Four of these hold the bottom lid on a pool cleaner. The owner opens them by thumb, without tools and with less than 30 N, and presses the lid back on until it catches.

The datum is an M4 screw through the body's upright wall. The lid's edge is flush with that wall. Its underside offers a rebate 35 mm below the screw, 18 mm wide and open at the edge. Ribs on the wall, 16.6 mm apart, flank the tab. Nothing may hang more than 39 mm below the screw, or it strikes drain covers. A roller turns in front: anything more than 8 mm out from the wall must stay within 6 mm of the screw's line on one side and 7 mm on the other.

When the robot is lifted out, trapped water puts 120 N on the lid, so 30 N on each tab. Chlorinated water; 24,000 a year.

The tab has to be spring, hook and handle in one, so it is moulded in acetal, which bends often without tiring.

A flat stem, 2.6 mm thick and nearly 16 mm wide, hangs from the screw and ends in a 2.8 mm hook under the lid. A lever, 11 mm wide and 16 mm long, sticks out at the bottom through the gap in the roller. Pushing it up rolls the hook outward. With 31 mm of stem free below the screw's head, 2.8 mm of travel takes about 23 N near the lever's end and strains the stem by 0.8%.

Under 30 N the off-centre pull swings the hook out by about 0.6 mm, so most of its grip remains. The hook's lower face slopes, and the lid's edge pushes it aside on closing. The nose is only 3.2 mm high, which ends the tab 38.5 mm below the screw.

The part in CadQuery (millimetres):

```python
"""Lock tab."""

import math
import cadquery as cq

DRAFT = 0.6  # degrees
BODY_Z = 15
TAB_Z = 48
TAB_W = 16
TAB_T = 2.6
TAB_HOOK = 2.8
TAB_LEVER = 16
TAB_SUNK, TAB_NOSE = 1.5, 3.2  # each hook lies in a rebate of the lid, and is this high, so that it clears drain covers
BOLT_HOLE = 4.5  # for M4
LID_T = 3.5


def slope(degrees):
    return math.tan(math.radians(degrees))


def pad(plane, width, height, radius, length, draft=DRAFT):
    """A rounded rectangle, centred on the plane, that narrows away from it (widens, if draft is negative)."""
    inset = abs(length) * slope(draft)
    near = cq.Sketch().rect(width, height).vertices().fillet(radius)
    far = cq.Sketch().rect(width - 2 * inset, height - 2 * inset).vertices().fillet(max(radius - inset, 0.3))
    return cq.Workplane(plane).placeSketch(near, far.moved(cq.Location(cq.Vector(0, 0, length)))).loft(ruled=True)


LID_Z = BODY_Z - LID_T

ledge, top = LID_Z + TAB_SUNK - TAB_Z - 0.3, 7
tip = ledge - TAB_NOSE

tab = (
    cq.Workplane("YZ", origin=(-TAB_W / 2, 0, 0))
    .polyline([(0, top), (0, ledge), (-TAB_HOOK, ledge), (-TAB_HOOK, ledge - 0.6), (0.4, tip), (TAB_T, tip), (TAB_T, top)])
    .close()
    .extrude(TAB_W)
)
outline = cq.Plane(origin=(0, TAB_T, (tip + top) / 2), xDir=(1, 0, 0), normal=(0, 1, 0))
tab = tab.intersect(pad(outline, TAB_W - 0.2, top - tip, 1.2, -6, 1))

# a thumb on this lever swings the hook out; it passes through the gap in the roller
lever = cq.Plane(origin=(0, TAB_T, tip + 1.5), xDir=(1, 0, 0), normal=(0, 1, 0))
tab = tab.union(pad(lever, TAB_W - 5, 3, 1, TAB_LEVER))

tab = tab.cut(cq.Workplane("XZ", origin=(0, 4, 0)).circle(BOLT_HOLE / 2).extrude(5))

result = tab
```
